- Holds the cable bundle beside a robot's forearm, where it arrives in a free loop from the next link.
- Datum: centre of the lower of two machined pads on the forearm's side. x runs along the beam toward the elbow, y out from the pad, z up.
- Pads: 36 mm across, M8 threads, the second 45 mm above the first.
- Pipe clamp: 86 long, 30 wide, two M6 screws 66 apart along z. Its foot is centred at x 96, y 79, z 131 and faces away from the elbow. Its bore lies level, 50° out from the beam, 33 mm above the foot.
- Load: 100 N in any direction at the bore, from about 2 kg of cable at 5 g.
- Wet, dusty halls, 10 to 55 °C.
- 400 needed yearly.

The clamp's foot stands at 50° to the pads, and both faces are flat, so one bend in one plate joins them. 6 mm S235 is laser cut, bent once with an inner radius of 6, and zinc plated against the wet.

The part on the forearm is a strip 40 wide and 195 high with two 9 mm holes. The wing is 88 high, just over the clamp's 86, and 115 long, which leaves 20 mm beyond the clamp's middle. The M6 holes are tapped straight into the plate, so the clamp needs no nuts behind it.

The weakest place is the strip at its upper hole, where 31 × 6 mm remains. The bore lies 97 mm out from it and 86 mm above, so 100 N bends the strip with a lever of up to 130 mm: 13,000 N mm / 186 mm³ = 70 MPa. The bore also lies 71 mm toward the elbow, so the load can twist the strip with a lever of up to 120 mm: 12,000 N mm / (0.29 × 31 × 6² mm³) = 37 MPa of shear. Even if both were at their worst together, that would make √(70² + 3 × 37²) = 95 MPa, well below the steel's 235.

The part in CadQuery (millimetres):

```python
"""Hose bracket.

The origin lies on the elbow's axis, and the centre of the lower pad at x -380, y 104, z 85. The axes point as in the brief.
"""

import math
import cadquery as cq

CLEARANCE = {3: 3.4, 4: 4.5, 5: 5.5, 6: 6.6, 8: 9, 10: 11, 12: 13.5, 16: 17.5}
FOREARM_PAD_Y = 104
HOSE_BRACKET, HOSE_BRACKET_X, HOSE_BRACKET_Z = (40, 195, 6), -380, (85, 130)
WING, WING_X, WING_Z, WING_ANGLE = (115, 88), -345, 216, 50  # the bracket's bent part, which carries the clamp
HOSE_CLAMP_HOLES = 66  # DIN 3015-1
CLAMP_SCREW = 6


def polar(r, angle, z=0.0):
    return cq.Vector(r * math.cos(math.radians(angle)), r * math.sin(math.radians(angle)), z)


WING_ROOT = cq.Vector(WING_X, FOREARM_PAD_Y + HOSE_BRACKET[2], WING_Z)
ARM_CLAMP = cq.Plane(WING_ROOT + polar(WING[0] - 20, WING_ANGLE), polar(-1, WING_ANGLE), polar(1, WING_ANGLE + 90))


def make_hose_bracket():
    width, height, t = HOSE_BRACKET
    edge = HOSE_BRACKET_X - width / 2
    knee = WING_ROOT + cq.Vector(t * math.tan(math.radians(WING_ANGLE / 2)), -t, 0)
    tip = WING_ROOT + polar(WING[0], WING_ANGLE)
    back = tip + polar(t, WING_ANGLE - 90)
    top = WING_Z + WING[1] / 2

    wing = (
        cq.Workplane("XY", origin=(0, 0, top - WING[1]))
        .polyline([(edge, knee.y), (knee.x, knee.y), (back.x, back.y), (tip.x, tip.y), (WING_X, WING_ROOT.y), (edge, WING_ROOT.y)])
        .close()
        .extrude(WING[1])
        .edges(cq.selectors.NearestToPointSelector(knee.toTuple()))
        .fillet(2 * t)
        .edges(cq.selectors.NearestToPointSelector(WING_ROOT.toTuple()))
        .fillet(t)
    )
    plate = cq.Workplane("XY", origin=(edge, knee.y, top - height)).box(width, t, height, centered=False)

    return (
        wing.union(plate)
        # screw holes
        .copyWorkplane(cq.Workplane("XZ", origin=(HOSE_BRACKET_X, FOREARM_PAD_Y, 0)))
        .pushPoints([(0, z) for z in HOSE_BRACKET_Z])
        .hole(CLEARANCE[8], t)
        # clamp screws
        .copyWorkplane(cq.Workplane(ARM_CLAMP))
        .pushPoints([(0, HOSE_CLAMP_HOLES / 2), (0, -HOSE_CLAMP_HOLES / 2)])
        .hole(CLAMP_SCREW, t)
    )


result = make_hose_bracket()
```
